Inside the folded steel channel of a wire rope hoist, the gear case hangs on two M8 countersunk screws along each side. A reinforcement is wanted under the roof there, to seat these screws and lead their pull into the channel's side wall. Taking the wall's inner face as datum, the screws lie 14 mm from it and 47 mm apart; the roof is 3.04 mm thick and meets the wall in an inside bend of 3.2 mm radius. The screw heads are 17.92 mm across with a 90° cone, sit flush with the roof's top, and reach through it; from below, a gear case pad 71.5 mm long and up to 17.5 mm wide is drawn up against the piece. Rope pull and drum torque together put about 3 kN on one side's two screws. Each hoist has two sides, which makes 60,000 pieces a year.

Sheet of 3.04 mm alone is too thin for these heads: an M8 cone of 17.92 mm is (17.92 − 8) / 2 = 4.96 mm deep. A 4.76 mm bar under the roof takes the rest of the cone. Its countersinks start at 17.92 − 2 × 3.04 = 11.84 mm, so they continue the cone, and run into 9 mm clearance holes.

The stock is round-edged flat, 25.4 mm wide. Its 2.3 mm edge radius lets it lie flat under the roof and reach to 0.9 mm from the side wall; a square edge would ride up on the bend. So close to the wall, the screws' pull has a short way into the side.

A length of 90 mm covers the whole 71.5 mm pad. The holes sit 0.36 mm off the bar's centre line, to meet the screws.

S235 welds well to the channel. Since the flat comes with its section finished, the bar only needs sawing, drilling and countersinking in a jig.

The part in OpenSCAD (millimetres):

```openscad
// Mount bar. Welded into the housing's corner, it seats two screws of the gear case and leads the drum's torque into the side; origin in the middle of its top

$fn = 96;
eps = 0.01;

SHEET = 3.04;
SHEET_BEND = 3.2;
HOUSING_WIDTH = 168;
MOUNT_BAR = [90, 25.4, 4.76];  // round-edged flat
MOUNT_BAR_EDGE = 2.3;
MOUNT_BAR_Y = HOUSING_WIDTH / 2 - SHEET - SHEET_BEND + MOUNT_BAR_EDGE - MOUNT_BAR[1] / 2;
MOUNT_X = [279, 326];
MOUNT_Y = 67;
MOUNT_HEAD_D = 17.92;
MOUNT_CLEAR_D = 9;
MOUNT_BAR_X = (MOUNT_X[0] + MOUNT_X[1]) / 2;
MOUNT_BAR_SINK_D = MOUNT_HEAD_D - 2 * SHEET;
MOUNT_BAR_HOLES = [for (x = MOUNT_X) [x - MOUNT_BAR_X, MOUNT_Y - MOUNT_BAR_Y]];

length = MOUNT_BAR[0];
width = MOUNT_BAR[1];
thickness = MOUNT_BAR[2];

// A bar along x with rounded long edges, its top at z = 0.
module flat_bar() {
    rotate([90, 0, 90])
        linear_extrude(length, center = true)
            translate([0, -thickness / 2])
                offset(r = MOUNT_BAR_EDGE)
                    offset(delta = -MOUNT_BAR_EDGE)
                        square([width, thickness], center = true);
}

// A through hole with a 90 degree countersink, down from z = 0.
module countersunk_hole() {
    sink = (MOUNT_BAR_SINK_D - MOUNT_CLEAR_D) / 2;
    translate([0, 0, -thickness - eps])
        cylinder(d = MOUNT_CLEAR_D, h = thickness + 2 * eps);
    translate([0, 0, -sink])
        cylinder(r1 = MOUNT_CLEAR_D / 2, r2 = MOUNT_BAR_SINK_D / 2 + eps, h = sink + eps);
}

difference() {
    flat_bar();
    for (at = MOUNT_BAR_HOLES)
        translate(at) countersunk_hole();
}
```
